A butterfly valve's seat is a thin metal ring lying between two gaskets in the front of the body. This part holds that stack down and forms the valve's front pipe face.
- Datum: the front pipe face; pipe bore about 207 mm, face up to 268 mm across.
- Body: front face 15 mm behind the datum, with a 210 mm recess; four M6 threads at 45° on a 248 mm circle, for 20 mm long socket screws.
- Gasket: 199 to 209.7 mm across, its front at 25 mm. The screws must load it before the valve is in the line. The pipe bolts then squeeze it 0.5 mm more, and no further.
- Seat lip: reaches forward to 20.7 mm and out to 92.3 mm radius at 25; stay 1 mm clear.
- Disc: swings forward through the bore as it opens, sweeping 183 mm across at 25 mm, 178 mm at 18 mm and 158 mm at the datum; it must not touch.
- Clear bore at least 160 mm.
- Water at 25 bar and 100 °C; 400 a year.

The gasket decides the depths. The spigot reaches 25 mm, while the rim is only 14.5 mm thick, so it stands 0.5 mm clear of the body. All the screws' force goes into the gasket. When the pipe bolts close the gap, the body takes over and the gasket cannot be crushed.

It is a plain round part, so it is plasma cut from S235 plate, turned on both sides, counterbored and phosphated. The 209.9 mm spigot centres it in the recess.

The bore is 187 mm, 1.8 mm clear of the seat's lip and 2.5 mm clear of the swinging disc, and flares to 191 mm at the back where the lip curves outward. In front a cone opens to 200 mm, to ease the step from the pipe.

The screw heads are sunk 8 mm, so they lie 2 mm below the pipe face, with 18 mm of unbroken face inside them.

The part in FreeCAD (millimetres):

```python
"""Counter flange."""

import FreeCAD as App
import Part
from FreeCAD import Vector

FACE_R = 134
CLEAR = {6: 6.6, 8: 9, 12: 13.5}  # clearance holes
RETAINER_RIM, RETAINER_T, RECESS_R = 15, 25, 105
RETAINER_GAP = 0.5  # it stands clear of the body, so that its screws load the gaskets and the pipe bolts can squeeze them this much more
OPENING_R, MOUTH_R, CONE_DEPTH = 93.5, 100, 18
SCREW_R, SCREW_SINK, SCREW_SINK_D = 124, 8, 11
RETAINER_SCREWS = [(a * SCREW_R / 2**0.5, b * SCREW_R / 2**0.5) for a, b in ((1, 1), (-1, 1), (-1, -1), (1, -1))]


def turned(profile):
    """A piece revolved about z from its half section [(r, z), ...]."""
    points = [Vector(r, 0, z) for r, z in profile]
    face = Part.Face(Part.makePolygon(points + points[:1]))
    return face.revolve(Vector(0, 0, 0), Vector(0, 0, 1), 360)


RETAINER_RIM_T = RETAINER_RIM - RETAINER_GAP
RETAINER_FRONT = [(FACE_R - 1, 0), (FACE_R, 1), (FACE_R, RETAINER_RIM_T)]
RETAINER_SPIGOT = [(RECESS_R - 0.05, RETAINER_RIM_T), (RECESS_R - 0.05, RETAINER_T - 0.5), (RECESS_R - 0.55, RETAINER_T)]
RETAINER_BORE = [(OPENING_R + 2, RETAINER_T), (OPENING_R, RETAINER_T - 2), (OPENING_R, CONE_DEPTH), (MOUTH_R, 0)]

flange = turned(RETAINER_FRONT + RETAINER_SPIGOT + RETAINER_BORE)
for x, y in RETAINER_SCREWS:
    hole = Part.makeCylinder(CLEAR[6] / 2, RETAINER_T, Vector(x, y, 0))
    sink = Part.makeCylinder(SCREW_SINK_D / 2, SCREW_SINK, Vector(x, y, 0))
    flange = flange.cut(hole.fuse(sink))

result = flange
Part.show(result)
```
